Two studs on the gate plate of a vacuum valve let a leaf spring draw that plate toward a second one. Heights count from the gate's inner face.

- Gate: 316L, with a round seat 6 mm wide and 1 mm deep for each stud.
- Leaf: 0.8 mm thick. It has 6.6 mm eyes, each entered sideways through a 4.3 mm slot; one slot starts from a 9.6 mm hole, the other from the leaf's end.
- The leaf's far side must bear at height 8.04. For assembly a tool props it about 2 mm nearer the gate; once released, it must not slide off.
- Second plate: comes down to height 10.4.
- Load per stud: 43 N of pull, and 360 N sideways at the leaf if the gate sticks (2,100 N of drive at 7 bar, geared down 2.9 times, over two studs).
- Works dry in ultra-high vacuum, baked at 200 °C.
- Quantity: 2,000 a year.

The stud must let the leaf slide on when it is propped, and lock it when it is released. Three diameters do this. A 4.5 mm neck, 1.5 mm long, passes a 4.8 mm slot with the 0.8 mm leaf. Above it, a 6 mm collar drops into the eye and is too wide to go back through the slot. A 9 mm head carries the spring's pull, and still passes the 9.6 mm hole.

The head is 1.2 mm thick and ends at height 9.2, so it stays 1.2 mm clear of the second plate.

A stuck gate sets the neck's diameter. The sideways force acts 3.1 mm from its lower end. A 4 mm neck would pass the leaf's 4.3 mm slots, but it would see 360 × 3.1 / (π × 4³ / 32) = 178 MPa, which is 8 MPa over the 170 MPa proof stress of 316L, and could bend. At 4.5 mm the stress is 125 MPa. The leaf's designer is therefore asked to widen both slots from 4.3 to 4.8 mm. This must be settled before the stud is made, as a 4.5 mm neck does not enter a 4.3 mm slot. At 4.8 mm the slots still hold the leaf: the 6 mm collar is still too wide for them. The highest stress is then at the gate's face, where the shank, 5.96 mm with its play, sees 360 × 7.64 / (π × 5.96³ / 32) = 132 MPa.

All of it is round, so it is turned from bar in one piece. Using the gate's own steel makes it easy to weld there; its foot enters the seat by 1 mm, which places it for welding.

The part in build123d (millimetres):

```python
"""Gate stud."""

from math import radians, tan
from build123d import *

PLAY = 0.04
FLANGE_D = 165
BALL = 7
LIFT = 1.5
POCKET_DEPTH = 1.8
PACK_Y = BALL + LIFT - POCKET_DEPTH  # from the middle between the plates to the inner face of each, when locked
LEAF_ROOT = 10
LEAF_SIT = 2
STUD_X, STUD_D, STUD_SEAT, STUD_HEAD, STUD_HEAD_T = 44, 6, 1, 9, 1.2
STUD_NECK = 4.5  # holds when the gate sticks; needs 4.8 slots in the leaf
STUD_NECK_W = 1.5
STUD_COLLAR = 2
STUD_L = PACK_Y + (STUD_X + STUD_HEAD / 2 - LEAF_ROOT) * tan(radians(LEAF_SIT))
CUT = Mode.SUBTRACT


def disc(d, z0, z1, mode=Mode.ADD):
    with Locations((0, 0, (z0 + z1) / 2)):
        Cylinder(d / 2, abs(z1 - z0), mode=mode)


def groove(root, z0, z1):
    disc(2 * FLANGE_D, z0, z1, CUT)
    disc(root, z0, z1)


with BuildPart() as p:
    disc(STUD_D - PLAY, -STUD_SEAT, STUD_L)
    groove(STUD_NECK, STUD_L - STUD_COLLAR - STUD_NECK_W, STUD_L - STUD_COLLAR)
    disc(STUD_HEAD, STUD_L, STUD_L + STUD_HEAD_T)

result = p.part
```
